In the gear train of a hobby servo, this gear turns freely on a fixed 1.5 mm steel pin and passes torque from a fast pinion to the output wheel. Taking the pin's axis and the gear's underside as datum, the driving pinion (10 teeth, module 0.4, shift +0.4) stands 9.6 mm to one side between heights 5.8 and 9.6, and the output wheel (34 teeth, module 0.5, shift -0.15) stands 11.3 mm to the other side between 0 and 5.8, with a 6.7 mm hub rising above it; the gear rests on a 2.8 mm boss at height 0, and a fixed 3.6 mm boss comes down over the pin to 9.05. It carries 0.21 N m at stall, greased, in damp air, must float about 0.35 mm along the pin, and is needed 200,000 times a year.

The centre distances settle the teeth. At module 0.4, 9.6 mm means 48 teeth in all, so the wheel has 38, with shift -0.4 to match its pinion. At module 0.5, 11.3 mm suits 45, so the pinion has 11, with shift +0.25 against undercut.

The pinion's teeth carry 0.21 / 0.00275 = 76 N. Their roots see an estimated 77 MPa with the notch, where damp PA6-GF30 breaks at about 110; unfilled nylon would not bear it. Both toothings and the bore are injection moulded in the same mould half, so they run true to each other.

The wheel is 3.2 mm wide and starts at 6.4, which clears the output wheel by 0.6 mm. Its 15.6 mm tip circle passes the hub by 0.16 mm. The fixed boss hangs lower than the wheel's top, so an 11.5 mm dish, 0.9 mm deep, makes room and leaves the 0.35 mm of float. The bore is 1.53 mm, a running fit on the pin.

The part in CadQuery (millimetres):

```python
"""Third gear."""

from math import atan2, cos, degrees, hypot, pi, radians, sin, sqrt, tan
import cadquery as cq


class Teeth:
    def __init__(self, count, module, shift, thinning, tip_d, form_d=0):
        self.count = count
        self.module = module
        self.shift = shift  # in modules
        self.thinning = thinning  # in modules
        self.tip_d = tip_d
        self.form_d = form_d  # where the flank runs into the round root, if that is above the base circle


SHORT_DRAFT = 1
EDGE_R = 0.5
DECK = 21.2
PRESSURE_ANGLE = 20
THIRD_WHEEL = Teeth(38, 0.4, -0.4, 0.04, 15.6, 14.35)
THIRD_PINION = Teeth(11, 0.5, 0.25, 0.03, 6.84)
FIRST_WHEEL_W, SECOND_WHEEL_W, THIRD_WHEEL_W, OUTPUT_WHEEL_W = 1, 1.7, 3.2, 5.8
WHEEL_GAP = 0.6
FIRST_Z = DECK + 0.5
SECOND_Z = FIRST_Z + FIRST_WHEEL_W + WHEEL_GAP
THIRD_Z = OUTPUT_Z = SECOND_Z + SECOND_WHEEL_W + WHEEL_GAP
GEAR_TOP = OUTPUT_Z + OUTPUT_WHEEL_W + WHEEL_GAP + THIRD_WHEEL_W
THIRD_H = GEAR_TOP - THIRD_Z
DISH_D, DISH_DEPTH = 11.5, 0.9  # in the third wheel, for the cover's boss
PIN_D = 1.5
GEAR_PLAY = 0.03
LEAD_IN = 0.3


def polar(radius, angle):
    return radius * cos(radians(angle)), radius * sin(radians(angle))


def at_height(z):
    return cq.Workplane("XY", origin=(0, 0, z))


def toothed(outline, teeth, first):
    """Involute teeth, with one arc that is tangent to both flanks as each root; the first tooth points along the angle first."""
    pressure, step = radians(PRESSURE_ANGLE), 360 / teeth.count
    base_r, tip_r = teeth.module * teeth.count / 2 * cos(pressure), teeth.tip_d / 2
    at_base = (pi / 2 + 2 * teeth.shift * tan(pressure) - teeth.thinning) / teeth.count + tan(pressure) - pressure
    form_roll, tip_roll = (sqrt(max(r / base_r, 1) ** 2 - 1) for r in (teeth.form_d / 2, tip_r))
    rolls = (form_roll + (tip_roll - form_roll) * k for k in (0, 0.35, 0.6, 0.8, 1))
    flank = [(base_r * hypot(1, roll), degrees(at_base - roll + atan2(roll, 1))) for roll in rolls]
    at_root = pi / teeth.count - at_base + form_roll
    root_r = base_r * (1 / cos(at_root) - tan(at_root) + form_roll)
    for middle in (first + k * step for k in range(teeth.count)):
        rise = [polar(r, middle - half) for r, half in flank]
        fall = [polar(r, middle + half) for r, half in reversed(flank)]
        outline = (
            outline.spline(rise)
            .threePointArc(polar(tip_r, middle), fall[0])
            .spline(fall[1:], includeCurrent=True)
            .threePointArc(polar(root_r, middle + step / 2), polar(flank[0][0], middle + step - flank[0][1]))
        )
    return outline.close()


def gap_toward(outline, teeth, angle):
    return toothed(outline, teeth, angle + 180 / teeth.count)


pinion = toothed(at_height(0), THIRD_PINION, 90).extrude(THIRD_H - THIRD_WHEEL_W)
wheel = gap_toward(at_height(THIRD_H - THIRD_WHEEL_W), THIRD_WHEEL, -90).extrude(THIRD_WHEEL_W)
dish = (
    at_height(THIRD_H)
    .circle(DISH_D / 2)
    .extrude(-DISH_DEPTH, taper=SHORT_DRAFT)
    .faces("<Z")
    .edges()
    .fillet(EDGE_R)
)

# A hole for a gear pin, with a lead-in at its mouth
result = (
    pinion.union(wheel)
    .cut(dish)
    .faces("<Z")
    .workplane(origin=(0, 0, 0))
    .cskHole(PIN_D + GEAR_PLAY, PIN_D + GEAR_PLAY + 2 * LEAD_IN, 90, depth=THIRD_H)
)
```
